The lower end of a straight vacuum pipe piece needs a flange that joins it to an ISO-K100 flange of a pump line. Heights are from the seal face.

- Outside to ISO 1609: 130 mm across, 12 mm thick. The centring ring needs a recess 102.2 mm across and 4.5 mm deep.
- Claws bear at 10 mm and hook behind an edge 125 mm across. A bolt collar's ring of 3 mm wire sits in the rim, centred at 4.5 mm.
- The pipe is 304 stainless, 114.3 mm outside and 108.3 mm inside, with its last 4.3 mm turned to 113 mm. Its end must stand at 6 mm, which sets the piece's length.

Keep 97 mm clear inside, and leave no gap open to the vacuum of 1e-8 mbar. A person may push with 100 N on a side handle, 149 mm out and 186 mm up, which puts 24 Nm on the flange. It works at 0 to 65 °C. We need 300 a year.

The flange has to seal, take claws or a bolt collar, and hold the pipe at a set height. I turn it from hollow 304 bar in two chuckings, so it welds to the 304 pipe without a change of metal.

The pipe enters a 113.2 mm socket and rests on a shoulder 6 mm from the seal face. The bore is 100 mm, so this shoulder reaches 4.15 mm inside the pipe's bore. That makes a corner for a weld on the vacuum side, and the socket's gap stays open only to air.

The load is small here. The pipe's end has a 2.35 mm wall, and 24 Nm bends it to 24,000 / 22,100 = 1 MPa.

The back is cut 2 mm deep inside 125 mm. This leaves an edge 2.5 mm wide for the claws to hook behind, with 10 mm of steel under them. A half-round groove, 1.5 mm deep in the rim, takes the collar's wire ring.

The model, in CadQuery:

```python
"""ISO flange."""

import cadquery as cq

EDGE = 0.3  # broken edges
CHAMFER = 0.5
SPIGOT_D = 113  # the ends are turned, since the pipe is sold to 1% of its diameter
SOCKET_D = SPIGOT_D + 0.2
SOCKET_CHAMFER = 1.3
CENTRING_D = 102.2  # takes the size 100 centring ring
ISO_D, ISO_T = 130, 12
ISO_RECESS, ISO_BORE, ISO_LIP = 4.5, 100, 6
CLAW_D, CLAW_DEPTH = 125, 2
RING_WIRE, RING_Z = 3, 4.5  # groove for a bolt collar's retaining ring


def rims(body, *circles):
    """The round edges at each (diameter, height)."""
    return body.edges("%CIRCLE").filter(
        lambda e: any(abs(e.radius() - d / 2) < 0.001 and abs(e.Center().z - z) < 0.001
                      for d, z in circles))


claw_z = ISO_T - CLAW_DEPTH
groove = (
    cq.Workplane("XZ")
    .moveTo(ISO_D / 2, RING_Z)
    .circle(RING_WIRE / 2)
    .revolve(360, (0, 0, 0), (0, 1, 0))
)
flange = (
    cq.Workplane("XY")
    .circle(ISO_D / 2)
    .extrude(ISO_T)
    .faces("<Z").workplane()
    .hole(CENTRING_D, ISO_RECESS)
    .faces(">Z").workplane()
    .cboreHole(ISO_BORE, SOCKET_D, ISO_T - ISO_LIP)
    .faces(">Z").workplane()
    .hole(CLAW_D, CLAW_DEPTH)
    .cut(groove)
)
flange = rims(flange, (ISO_D, 0), (ISO_D, ISO_T)).chamfer(CHAMFER)
flange = rims(flange, (CENTRING_D, 0), (CLAW_D, ISO_T)).chamfer(EDGE)
flange = rims(flange, (SOCKET_D, claw_z)).chamfer(SOCKET_CHAMFER)

result = flange
```
